Under an index table, a slip ring with a rotary union below it has to hang on the table's axis and turn with the table, at up to 90°/s. Together they weigh 4.4 kg. Datum is the table's axis and the underside of a steel plate that turns with it. The plate has a 70 mm centre hole and two M5 threads 112 mm either side of the axis. The slip ring's top face, 80 mm across, lies 208 mm below the plate and has two M5 threads 64 mm apart. Six motor leads up to 7 mm thick leave that face 19.5 mm from the axis, and three 8 mm hoses rise through its 30 mm bore; all need room to spread out towards the motors. The space is dry. Thirty a year.

The load is only 4.4 x 9.81 = 43 N, so room for leads and hoses settles the shape. A U-shaped stirrup open at front and back lets them spread in both directions.

I bend it from one S235 flat bar, 63.5 x 4.76 mm, with inside radii of 9.5 mm, and zinc plate it. Stock bar needs only four bends and a few holes. The legs leave 174 mm between them, and the feet turn outward to the plate's two threads.

The base has a 48 mm eye. The leads reach 19.5 + 3.5 = 23 mm from the axis, so they pass it with 1 mm to spare, and the hoses go up the middle. Two 5.5 mm holes beside the eye take the slip ring's screws, whose heads are reached from inside the stirrup.

The part in CadQuery (millimetres):

```python
"""Loop hanger, drawn at its height in the machine: z = 0 is the floor, and the plate's underside is at z = 838."""

import cadquery as cq

BACK = 4.76
CLEAR = {3: 3.4, 4: 4.5, 5: 5.5, 6: 6.6, 8: 9, 10: 11, 12: 13.5, 16: 17.5}
CHUCK_Z = 1100
DRIVE_PLATE_Z = -262
SLIP_RING_Z = 630
HANGER_W, HANGER_LEG, HANGER_REACH, HANGER_EYE = 63.5, 92, 122, 48

SLIP_RING_SCREWS = [(32, 0), (-32, 0)]
HANGER_SCREWS = [(HANGER_REACH - 10, 0), (10 - HANGER_REACH, 0)]

top = CHUCK_Z + DRIVE_PLATE_Z
inner = HANGER_LEG - BACK
bend = 2 * BACK  # inside radius

half = [
    (HANGER_LEG, SLIP_RING_Z),
    (HANGER_LEG, top - BACK),
    (HANGER_REACH, top - BACK),
    (HANGER_REACH, top),
    (inner, top),
    (inner, SLIP_RING_Z + BACK),
]

# carries the slip ring on the table's axis
hanger = (
    cq.Workplane("XZ")
    .polyline(half + [(-x, z) for x, z in half[::-1]])
    .close()
    .extrude(HANGER_W / 2, both=True)
)
for side in (-1, 1):
    for x, z, radius in (
        (HANGER_LEG, top - BACK, bend),
        (inner, top, bend + BACK),
        (inner, SLIP_RING_Z + BACK, bend),
        (HANGER_LEG, SLIP_RING_Z, bend + BACK),
    ):
        corner = cq.selectors.NearestToPointSelector((side * x, 0, z))
        hanger = hanger.edges(corner).fillet(radius)

base = cq.Workplane("XY", origin=(0, 0, SLIP_RING_Z))
flanges = cq.Workplane("XY", origin=(0, 0, top - BACK))
hanger = (
    hanger
    .cut(base.circle(HANGER_EYE / 2).extrude(BACK))
    .cut(base.pushPoints(SLIP_RING_SCREWS).circle(CLEAR[5] / 2).extrude(BACK))
    .cut(flanges.pushPoints(HANGER_SCREWS).circle(CLEAR[5] / 2).extrude(BACK))
)

result = hanger
```
